Purely for looks, a door's single glass pane is made to seem like four by a cross of two bars in front of it, and this is the vertical one, seen from the front as unbroken. The opening is 402 mm high, framed by rails with a 9 mm thick lip, and the pane lies against the lip's back. At mid-width each rail has a notch in the back of that lip, 22.4 mm wide, 4.5 deep and reaching 7 mm in from the opening's edge, with 3 mm corner radii; the horizontal bar, 22 mm wide and halved to its rear 4.5 mm, crosses at mid-height. It carries only the touch of a cleaning hand, and 10,000 are made a year.

With no load to speak of, the bar only has to lie flat between the lip's front and the glass. It is MDF, 22 mm wide to match the horizontal bar and 9 mm thick like the lip.

It is 401.6 mm between shoulders, so it drops in with 0.2 mm to spare at each end. Tenons 4 mm long and 4.5 thick, left at the back, go into the rails' notches. They reach 3.8 mm in and stop before the notches' rounded corners begin, so they can stay square.

For an unbroken front, the half lap is cut from behind: 4.5 mm deep and 22.4 mm long, which gives the other bar 0.4 mm of play. The front long edges are broken by 0.6 mm. The bar is crosscut, routed, glued in bare and sprayed with the door.

The part in FreeCAD (millimetres):

```python
"""Upright muntin, lying along x with its front face down at z = 0."""

import FreeCAD as App
import Part
from FreeCAD import Vector

HEIGHT = 606
BOARD = 15
EASE = 0.6  # broken edges
PLINTH_H = 57
FOOT_H = 3
DOOR_RAIL = 60
DOOR_LIP = 9
MUNTIN = 22
TENON = 4  # at the muntins' ends
JOINT = 0.4
GAP_BELOW, GAP_ABOVE = 4, 5
FLOOR_Z, CEILING_Z = FOOT_H + PLINTH_H, HEIGHT - BOARD
SIDE_H = CEILING_Z - FLOOR_Z
DOOR_H = SIDE_H - GAP_BELOW - GAP_ABOVE
light = DOOR_H - 2 * DOOR_RAIL
lap_z = DOOR_LIP / 2

between = light - JOINT  # from shoulder to shoulder
length = between + 2 * TENON
x0, y0 = -length / 2, MUNTIN / 2
section = Part.makePolygon([
    Vector(x0, -y0 + EASE, 0),
    Vector(x0, y0 - EASE, 0),
    Vector(x0, y0, EASE),
    Vector(x0, y0, DOOR_LIP),
    Vector(x0, -y0, DOOR_LIP),
    Vector(x0, -y0, EASE),
    Vector(x0, -y0 + EASE, 0),
])
bar = Part.Face(section).extrude(Vector(length, 0, 0))

# tenons
for x in (x0, between / 2):
    bar = bar.cut(Part.makeBox(TENON, MUNTIN, DOOR_LIP / 2, Vector(x, -y0, 0)))

# half lap
lap = MUNTIN + JOINT
bar = bar.cut(Part.makeBox(lap, MUNTIN, DOOR_LIP / 2, Vector(-lap / 2, -y0, lap_z)))

result = bar
Part.show(result)
```
